- Supports the upper run of a rubber belt conveyor for net bags.
- Datum: the upper run's underside, z = 0; y along the conveyor, from the tail drum's axis.
- Belt: 400 wide, sliding on the part; its return run passes 80 mm lower.
- Drums: 80 mm thick, axes at y = 0 and 2,080. The tail drum moves 20 mm for tension.
- Side frames: inner faces 472 mm apart, with top lips whose undersides lie at z = 0. M6 screws pass through both at z = -20, y = 210, 770, 1,330 and 1,722; on the right side, seen from the tail drum, also at y = 1,874 and 1,892.
- Load: one 50 kg bag on 630 mm of length.
- Soil and damp. 25 a year.

The belt needs a smooth, flat bed, and the frames offer only screws from the side. A tray with both edges folded down meets both: its top carries the belt and its 40 mm lips take the screws.

Sag sets the thickness. A 50 kg bag over 630 mm of length, carried by the 400 mm belt in the middle of a 472 mm span, bends 3 mm steel by about 2.6 mm; 2 mm sheet would sag more than three times as far. Stress is only about 35 MPa.

The tray fills the 472 mm between the frames and lies directly under their lips. It is 1,920 mm long and ends 50 mm from the tail drum and 30 mm from the other, which leaves the tail its adjustment. The lips stay 40 mm above the return run.

The sheet is laser cut and folded twice. The screw holes are drilled in the lips after folding, so bend error doesn't shift them. Square cut ends would scrape the belt where a bag presses it down beside a drum, so the top edge at both ends is rounded to 2 mm. That is done before folding, on an edge rounding machine; it takes the sheet's whole outline, so the lips' outer edges are rounded too. The tray is specified in painted S235, and that doesn't stand the damp: the belt wears the paint off the face it slides on, and the bare steel rusts. Make it of stainless steel 1.4301 instead, 3 mm thick and unpainted. That is slightly less stiff, and sags about 2.7 mm under the bag.

The model, in FreeCAD:

```python
"""Conveyor deck, drawn upside down.

z = 0 is the face that carries the belt, and z points down. x runs along the conveyor from the deck's tail end,
90 mm from the tail drum's axis; y points to the right, seen from the tail drum.
The constants count from the machine's origin: there the tail drum's axis lies at y = -2570, and the floor at z = 0.
"""

import FreeCAD as App
import Part
from FreeCAD import Vector

Y = Vector(0, 1, 0)
SIDES = (-1, 1)
CLEAR = {4: 4.5, 5: 5.5, 6: 6.6, 8: 9, 10: 11, 12: 13.5, 14: 16, 16: 17.5, 20: 22}
LINE_Z = 370
LINE_W = 480
LENS = 48
BAND_T = 5
FRAME_T = 4
DECK_Y, DECK_T, DECK_LIP, DECK_SCREWS, DECK_SCREW_Z = (-2480, -560), 3, 40, [-1520 + k * 560 for k in (-1.5, -0.5, 0.5, 1.2)], 345
INFEED_EYE_AT = (785, -615, 415)
EYE_POST = (50, 5)
EYE_POST_SCREWS = (20, 38)


def drill(shape, spots, way, d, depth):
    """Holes that start at the spots and run along way."""
    return shape.cut(Part.makeCompound([Part.makeCylinder(d / 2, depth, p, way) for p in spots]))


DECK_L = DECK_Y[1] - DECK_Y[0]
DECK_W = LINE_W - 2 * FRAME_T
EYE_POST_Y = INFEED_EYE_AT[1] - LENS + EYE_POST[1]
EYE_POST_BOLTS = [EYE_POST_Y - y for y in EYE_POST_SCREWS]


def make_conveyor_deck():
    outer, inner = DECK_W / 2, DECK_W / 2 - DECK_T
    section = [(-outer, DECK_LIP), (-outer, 0), (outer, 0), (outer, DECK_LIP),
               (inner, DECK_LIP), (inner, DECK_T), (-inner, DECK_T), (-inner, DECK_LIP)]
    points = [Vector(0, y, z) for y, z in section]
    deck = Part.Face(Part.makePolygon(points + points[:1])).extrude(Vector(DECK_L, 0, 0))

    # the bends, inside and outside
    for z, radius in ((DECK_T, DECK_T), (0, 2 * DECK_T)):
        bends = [e for e in deck.Edges if abs(e.CenterOfMass.z - z) < 0.01 and abs(e.Length - DECK_L) < 0.01]
        deck = deck.makeFillet(radius, bends)

    # the corners of the lips
    corners = [e for e in deck.Edges if abs(e.CenterOfMass.z - DECK_LIP) < 0.01 and abs(e.Length - DECK_T) < 0.01]
    deck = deck.makeFillet(4, corners)

    # so that the ends don't scrape the belt; it runs on round the whole outline
    ends = [e for e in deck.Edges if abs(e.CenterOfMass.z) < 0.01 and e.Length < DECK_W]
    deck = deck.makeFillet(2, ends)

    for s in SIDES:
        spots = [Vector(y - DECK_Y[0], s * DECK_W / 2, LINE_Z - BAND_T - DECK_SCREW_Z) for y in DECK_SCREWS + EYE_POST_BOLTS * (s > 0)]
        deck = drill(deck, spots, Y * -s, CLEAR[6], DECK_T)
    return deck


result = make_conveyor_deck()
Part.show(result)
```
